Two identical studs carry a crimping head on the nose of its drive frame. They alone locate it, since the head stands 0.5 mm clear of the frame's face. Widths are centred on the head's middle plane.

- **Frame lugs:** 12 mm wide, with 5.0 mm holes.
- **Head:** a 4 mm side plate lies against each side of the lugs, also with 5.0 mm holes. The outer faces are 20 mm apart.
- **Ends:** an M4 locknut, 5 mm high, on each side must clamp the plates to the lugs.
- **Load:** the push rod's thrust crosses the studs at right angles, 32.4 mm below the upper one and 13.1 mm above the lower. It is 6.5 kN in a crimp and about 12 kN in a jam.
- **Service:** the studs come out whenever the gear motor is changed.
- **Quantity:** 3,000 a year.

The lower stud takes most of the thrust: 12 × 32.4 / 45.5 = 8.5 kN in a jam. It is sheared in two planes, where the plates meet the lug, so the stress is 8,500 / (2 × 19.4) = 219 N/mm². Turned 42CrMo4 carries that with a small diameter.

The fitted body is 4.97 mm in diameter, with 0.03 mm play in the holes. That locates the head and still lets the stud be pushed out for service. The body is 19 mm long and ends 0.5 mm inside each plate's outer face. The nuts therefore clamp the plates and never bottom on the body.

M4 threads reach 5.5 mm beyond the plates, enough for a 5 mm locknut. The stud is 31 mm long overall. A relief 3 mm in diameter and 1.2 mm wide separates thread and body; it begins 3.5 mm outside the shear plane, so the full body takes the shear. The stud is blackened.

CAD program (FreeCAD, mm):

```python
"""Mount stud."""

import FreeCAD as App
import Part
from FreeCAD import Vector

PLATE_T = 4
JAW_W = 12
HEAD_HALF = JAW_W / 2 + PLATE_T
PIN_LEAD = 0.4
SLIP = 0.03
STUD_BODY = {8: 10, 6: 8, 4: 5}  # thread: fitted body
STUD_OUT = {8: 9.2, 6: 7.5, 4: 5.5}  # thread: length outside each side plate
STUD_RELIEF = {8: (6.2, 2), 6: (4.6, 1.6), 4: (3, 1.2)}  # thread: diameter, width
STUD_BODY_L, STUD_LEAD = 2 * HEAD_HALF - 1, 0.3


def plain_pin(d, length, lead=PIN_LEAD):
    pin = Part.makeCylinder(d / 2, length, Vector(0, 0, -length / 2))
    return pin.makeChamfer(lead, [e for e in pin.Edges if isinstance(e.Curve, Part.Circle)])


def grooved(shaft, root, start, width):
    """A shaft with a groove toward each end, which begins that far from its middle."""
    part = shaft
    for z in (start, -start - width):
        part = part.cut(ring(root, 2 * root, width).translated(Vector(0, 0, z)))
    return part.removeSplitter()


def ring(bore, outside, height):
    return Part.makeCylinder(outside / 2, height).cut(Part.makeCylinder(bore / 2, height))


d = 4

stud = plain_pin(d, 2 * (HEAD_HALF + STUD_OUT[d]), (d - STUD_RELIEF[d][0]) / 2)
stud = stud.fuse(plain_pin(STUD_BODY[d] - SLIP, STUD_BODY_L, STUD_LEAD)).removeSplitter()

result = grooved(stud, STUD_RELIEF[d][0], STUD_BODY_L / 2, STUD_RELIEF[d][1])
Part.show(result)
```
